On the right shin of a toy robot sits a round badge that frames a blue jewel. Its centre is 28.4 mm outward of the leg's middle plane, 11 mm behind the leg's centre and 51 mm above the floor, and its axis points outward and 14° up; the shin behind it is convex, its side 29.5 mm out at a height of 46 mm and 25.5 mm out at 62 mm, and its wall has two slots, 2.1 mm wide and 3 mm high, 11 mm before and behind the centre. The jewel is 21 mm across, flat-backed, 1 mm thick at its edge, with a moulding stub in the middle of its back up to 0.6 mm long; the badge carries no load but a child's fingers, and 200,000 are made a year.

A badge has to sit down on a curved shin without a gap and give the jewel a flat seat.

I mould it in ABS, 39.7 mm across at the back, and shape its back to the shin with 0.04 mm left for cement. Two 2 mm pegs drop into the slots, fix its place and stop it turning while the cement sets. They stand parallel to the badge's axis, which is also the mould's draw, so the tool needs no slides.

The jewel lies in a recess 21.2 mm across and 1.6 mm deep, which covers its edge. A pocket 3.4 mm wide and 0.6 mm deep in the recess clears the stub; without it the jewel would rock.

The back is hollowed flat behind the seat. That leaves a floor 1.6 mm thick, and 1 mm at the pocket. The rim rises to 3.7 mm round the jewel and rounds off at the outside.

The model, in FreeCAD:

```python
"""Right medallion, drawn for the left shin and mirrored at the end.
The origin is the badge's centre, at the back of its floor; z points outward along its axis, x up and y to the rear."""

import math
import FreeCAD as App
import Part
from FreeCAD import Vector

SLOPE = math.tan(math.radians(1))  # draft
CEMENT = 0.04
GATE_POCKET = (3.4, 0.6)
TRIM_PEG = 2
SHIN = ((26, -48, 50, 35, 32.5, 2.6, 2.6), (46, -42, 47, 33, 29.5, 2.6, 2.6), (62, -31, 39, 28, 25.5, 2.5, 2.5),
        (78, -24, 31, 22.5, 23.5, 2.4, 2.4), (92, -23, 27, 20.5, 23, 2.4, 2.4), (107, -25, 27.5, 21, 24.5, 2.4, 2.4))
MEDALLION_AT, MEDALLION_D, MEDALLION_TILT, JEWEL_D = (28.4, 11, 51), 39, 14, 21
MEDALLION_PEGS = ((0, -11, -5), (0, 11, -5))


def evened(rows, count):
    """Rows at even steps, on a smooth curve through the given ones."""
    steps = [math.hypot(b[0] - a[0], max(abs(v - u) for u, v in zip(a[1:5], b[1:5]))) for a, b in zip(rows, rows[1:])]
    rates = [[(v - u) / h for u, v in zip(a, b)] for a, b, h in zip(rows, rows[1:], steps)]
    slopes = [rates[0], *([2 * p * q / (p + q) if p * q > 0 else 0 for p, q in zip(a, b)] for a, b in zip(rates, rates[1:])), rates[-1]]
    out = []
    for i in range(count):
        s, k = i * sum(steps) / (count - 1), 0
        while k < len(steps) - 1 and s > steps[k]:
            s, k = s - steps[k], k + 1
        t, h = s / steps[k], steps[k]
        out.append([(1 + 2 * t) * (1 - t) ** 2 * a + t * (1 - t) ** 2 * h * p + t * t * (3 - 2 * t) * b + t * t * (t - 1) * h * q
                    for a, b, p, q in zip(rows[k], rows[k + 1], slopes[k], slopes[k + 1])])
    return out


def arch(row, side, draft):
    """Thirteen points of half a section, each with its outward normal. It leans in from the parting plane by the draft."""
    _, a0, a1, low, high, n0, n1 = row
    middle, half, rise = (a0 + a1) / 2, (a1 - a0) / 2, high if side > 0 else low
    n = n1 if side > 0 else n0
    lean, fine = min(draft * rise, 0.5 * half), []
    for k in range(201):
        t = k * math.pi / 200
        r = math.sin(t) ** (2 / n) if 0 < k < 200 else 0
        fine.append(complex(middle + (half - lean * r) * math.copysign(abs(math.cos(t)) ** (2 / n), math.cos(t)), rise * r))
    run = [0]
    for a, b in zip(fine, fine[1:]):
        run.append(run[-1] + abs(b - a))
    points = [fine[0]]
    for k in range(1, 12):
        s = run[-1] * k / 12
        i = max(j for j in range(200) if run[j] <= s)
        points.append(fine[i] + (fine[i + 1] - fine[i]) * (s - run[i]) / (run[i + 1] - run[i]))
    points.append(fine[-1])
    normals = [1, *(-1j * (b - a) / abs(b - a) for a, b in zip(points, points[2:])), -1]
    return points, normals, lean / rise


def spline(points, first, last):
    """A cubic curve through the points at even parameters, with the given derivatives at its ends."""
    end = len(points) - 1
    poles = [points[0], points[0] + first * (1 / 3), *points[1:-1], points[-1] - last * (1 / 3), points[-1]]
    for _ in range(50):
        for k in range(1, end):
            a, b = 1 / 4 if k == 1 else 1 / 6, 1 / 4 if k == end - 1 else 1 / 6
            poles[k + 1] = (points[k] - poles[k] * a - poles[k + 2] * b) * (1 / (1 - a - b))
    curve = Part.BSplineCurve()
    curve.buildFromPolesMultsKnots(poles, [4] + [1] * (end - 1) + [4], [float(k) for k in range(end + 1)], False, 3)
    return curve.toShape()


def skin(rows, wall=0, count=13):
    """A solid under the outer half of the smooth surface through the rows.
    wall: the surface lies so much further in (out, if negative)."""
    rows = evened(rows, count)
    near = [(max(i - 1, 0), min(i + 1, count - 1)) for i in range(count)]
    steep = [min(math.hypot(1, max(abs(rows[b][k] - rows[a][k]) for k in (1, 2)) / (rows[b][0] - rows[a][0])), 3) for a, b in near]
    sections = [[] for _ in rows]
    for s in (1, -1):
        arches = [arch(row, s, 1.5 * SLOPE * k) for row, k in zip(rows, steep)]
        for i, ((points, normals, lean), (a, b)) in enumerate(zip(arches, near)):
            shift, tilt = wall * (1 - 2 * i / (count - 1)), SLOPE * (1 - 2 * i / (count - 1))
            rates = [((q - p) / n).real / (rows[b][0] - rows[a][0]) for p, q, n in zip(arches[a][0], arches[b][0], normals)]
            points = [p - n * (wall * math.hypot(1, m) - m * shift) for p, n, m in zip(points, normals, rates)]
            step = sum(abs(q - p) for p, q in zip(points, points[1:])) / 12
            ways = [Vector(way * s, -lean, way * tilt).normalize() * step for way in (1, -1)]
            places = [Vector(s * p.imag, p.real, rows[i][0] + shift + tilt * p.imag) for p in points]
            sections[i].append(spline(places, *ways))
    shell = Part.makeLoft([Part.Wire(edges) for edges in sections], False, False, False, 8)
    flank = max(shell.Faces, key=lambda face: face.CenterOfMass.x)
    return flank.extrude(Vector(-40, 0, 0))


def turned(points):
    """A solid of revolution about z from (radius, height) points; a third number rounds the corner."""
    corners = [Vector(p[0], 0, p[1]) for p in points]
    edges, last = [], corners[0]
    for i in range(1, len(points)):
        corner = corners[i]
        if len(points[i]) > 2:
            radius = points[i][2]
            before = (corners[i - 1] - corner).normalize()
            after = (corners[i + 1] - corner).normalize()
            half = before.getAngle(after) / 2
            start = corner + before * (radius / math.tan(half))
            middle = corner + (before + after).normalize() * (radius / math.sin(half) - radius)
            end = corner + after * (radius / math.tan(half))
            edges.append(Part.LineSegment(last, start).toShape())
            edges.append(Part.Arc(start, middle, end).toShape())
            last = end
        else:
            edges.append(Part.LineSegment(last, corner).toShape())
            last = corner
    edges.append(Part.LineSegment(last, corners[0]).toShape())
    return Part.Face(Part.Wire(edges)).revolve(Vector(0, 0, 0), Vector(0, 0, 1), 360)


MEDALLION = App.Placement(Vector(*MEDALLION_AT), App.Rotation(Vector(0, 1, 0), 90 - MEDALLION_TILT))


def medallion_blank():
    """The jewel's seat has a pocket for the vestige of its gate."""
    r, seat = MEDALLION_D / 2, JEWEL_D / 2 + 0.1
    pocket, floor = GATE_POCKET[0] / 2, 1.6 - GATE_POCKET[1]
    return turned([(0, -6), (r + 0.6, -6), (r, 2.2, 2.5), (seat + 2.5, 3.8, 3), (seat, 3.2), (seat, 1.6), (pocket, 1.6), (pocket - 0.1, floor), (0, floor)])


def medallion_seat():
    """The shin, and the hollow over it."""
    pegs = [Part.makeCylinder(TRIM_PEG / 2, 9, Vector(u, v, tip)) for u, v, tip in MEDALLION_PEGS]
    shin = skin(SHIN, -CEMENT).transformed(MEDALLION.inverse().toMatrix())
    r = (MEDALLION_D - 2.6) / 2
    hollow = Part.makeCone(r, r - 3 * SLOPE * 8, 8, Vector(0, 0, -8))
    return [solid.cut(pegs) for solid in (shin, hollow)]


def medallion():
    part = medallion_blank()
    for seat in medallion_seat():
        part = part.cut(seat)
    return part.removeSplitter()


piece = medallion()

result = piece.mirror(Vector(0, 0, 0), Vector(1, 0, 0))
Part.show(result)
```
